In a 208 V panelboard, connectors of the two outer phases cross 20 mm above the bare middle bar. This sheet covers the bar so that surface paths between phases reach 31.8 mm.

Datum: the middle of the bar's breaker section, on the bar's top face; y along the bar.

- The bar is 36 wide.
- Seven live posts of 11 mm diameter, belonging to this bar, stand on it at x = 0, 57.15 apart, the middle one at y = 0.
- Moulded stilts, 3 x 12.5 (long in y), pass up at x = ±28.5 in 21 rows, 19.05 apart about y = 0.
- Partitions of the cover above come down to 0.5 above the bar, out to x = ±34.
- Walls round the outer phases' bars begin at x = ±35.8, their tops level with the bar's. Other parts begin at y = ±209.
- It needs no fixing of its own; flammability V-0.

4,000 a year are needed.

A flat sheet trapped under the partitions is enough, so the 0.5 mm gap sets its thickness. Polycarbonate film comes in that gauge with a V-0 rating. It is cut on a steel-rule die, a cheap tool that makes the outline and all 49 openings in one stroke.

The film is 68 mm wide, 16 mm past each edge of the bar, and reaches as far out as the partitions do. A path down a partition therefore can't step straight onto the bar; it must first find an edge or an opening. It is 416 mm long and stops 1 mm short of the parts at its ends.

The post holes are 11.4 mm, close round metal of the bar's own phase, and locate the film. The stilts' slots have 1 mm of clearance all round, so 42 of them drop over their stilts without a fight.

The part in build123d (millimetres):

```python
"""Bus insulator. Film between the middle bar and the connectors that cross it. Origin: middle of its underside."""

from build123d import *

ROOT_R = 0.8
BOX_D = 146
POLE, ROWS = 19.05, 21  # 3/4 in plug-on and bolt-on branch breakers
STACK_HALF = POLE * ROWS / 2
MODULE = 3 * POLE
ROW_YS = (POLE, 0, -POLE)
MODULE_YS = [k * MODULE for k in range(3, -4, -1)]
FILM_W, FILM_T, FILM_OVER, FILM_R, FILM_HOLE = 68, 0.5, 8, 2, 11.4
TAIL_X = 30
STILT = (3, 12.5)
STILT_PLAY = 1
STILT_X = TAIL_X - STILT[0] / 2


def along_z(sketch, z0, z1, mode=Mode.ADD):
    extrude(Plane.XY.offset(z0) * sketch, z1 - z0, dir=(0, 0, 1), mode=mode)


def pierce(sketch):
    along_z(sketch, -2 * BOX_D, 2 * BOX_D, Mode.SUBTRACT)


def pair(x, y):
    return [(-x, y), (x, y)]


STILTS = [p for y in ROW_YS for p in pair(STILT_X, y)]


def stilts(places, play=0):
    with BuildSketch() as plan:
        with Locations(*places):
            RectangleRounded(STILT[0] + 2 * play, STILT[1] + 2 * play, ROOT_R + play)
    return plan.sketch


FILM_SLOTS = [(x, y + row) for y in MODULE_YS for x, row in STILTS]

with BuildPart() as film:
    with BuildSketch():
        RectangleRounded(FILM_W, 2 * (STACK_HALF + FILM_OVER), FILM_R)
        with Locations(*[(0, y) for y in MODULE_YS]):
            Circle(FILM_HOLE / 2, mode=Mode.SUBTRACT)
    extrude(amount=FILM_T)
    pierce(stilts(FILM_SLOTS, STILT_PLAY))

result = film.part
```
